This piece locks the drop leg of a trailer jack and is worked by a gloved hand. Distances run outward from the leg's face. The leg's hole is 21.5 mm wide and has 9 mm of steel behind the face. The sliding tube's wall and a guide plate support the piece from 1 to 11 mm, and a second guide plate from 59 to 65 mm, both with 20.5 mm holes. The leg loads it crosswise with 53.4 kN.

A spring pushes it inward through a loose washer, whose inner face lies at 17.5 mm when locked, with 73 to 119 N. To unlock, the user turns it a quarter turn. A part leaning at 45 degrees must then climb the helical end of a housing, whose top edge is 88 mm out and 26.9 mm above the axis. The ground is 50 mm below the axis. Rain and salt; 4,000 a year.

One bent bar can be pin, cam follower and handle. At 20 mm it slides in the guides with 0.5 mm of play and sees 53.4 kN / 314 mm² = 170 MPa of shear. The leg's push and the support are 10.5 mm apart, middle to middle, which gives 561 N m and about 714 MPa of bending. That calls for 42CrMo4, bent soft and hardened afterwards, then zinc plated.

The tip reaches 10.5 mm into the leg, past all 9 mm of steel, and has a 0.5 mm chamfer. The straight part ends just outside the second guide plate. There the bar rises at 45 degrees to ride on the housing, and then turns down into a handle that ends 27 mm below the axis, 23 mm off the ground. The bends have a 24 mm radius, 1.2 diameters.

A 5 mm cross hole, 25.9 mm from the tip, takes a split pin that holds the washer. It is drilled level, through the middle of the bar's height, where bending is least.

The part in CadQuery (millimetres):

```python
"""Plunger. PLUNGER_TIP and the distances ending in _X run outward from the leg's middle, 40 mm inside its face."""

from math import cos, radians, tan
import cadquery as cq

INNER = 90
PLUNGER_D = 20
PLUNGER_TIP, SHANK_ANGLE, HANDLE_X, HANDLE_DOWN, PLUNGER_R = 29.5, 45, 188, 27, 24
TIP_CHAMFER = 0.5
COTTER = 5
SEAT_X = 57.5
COTTER_SHANK = 4.6
COTTER_X = SEAT_X - COTTER_SHANK + COTTER / 2  # the spring holds the washer on the cotter, and that on the side of its hole
HOUSING_W = 58
HOUSING_T = 4
HOUSING_R = 10
EAVE = 14
ROOF_ANGLE = 30
RIDGE_L = 83
RIDGE = EAVE + (HOUSING_W / 2 - HOUSING_T) * tan(radians(ROOF_ANGLE))
CEILING = RIDGE - HOUSING_R * (1 / cos(radians(ROOF_ANGLE)) - 1)  # locked, the shank rests against its end
KNEE_X = INNER / 2 + RIDGE_L - (CEILING - PLUNGER_D / 2 / cos(radians(SHANK_ANGLE))) / tan(radians(SHANK_ANGLE))


def plunger_line():
    """The tip is at the origin and the hook toward -x."""
    knee, handle = PLUNGER_TIP - KNEE_X, PLUNGER_TIP - HANDLE_X
    rise = (knee - handle) * tan(radians(SHANK_ANGLE))
    points = [(0, 0, 0), (knee, 0, 0), (handle, 0, rise), (handle, 0, -HANDLE_DOWN)]
    return cq.Wire.makePolygon([cq.Vector(*p) for p in points]).fillet(PLUNGER_R)


plunger = (
    cq.Workplane("YZ")
    .circle(PLUNGER_D / 2)
    .sweep(plunger_line())
    .faces("%PLANE")
    .edges()
    .chamfer(TIP_CHAMFER)
)
cotter_hole = (
    cq.Workplane("XZ", origin=(PLUNGER_TIP - COTTER_X, 0, 0))
    .circle(COTTER / 2)
    .extrude(PLUNGER_D / 2, both=True)
)
plunger = plunger.cut(cotter_hole)  # level, where the load bends it least

result = plunger
```
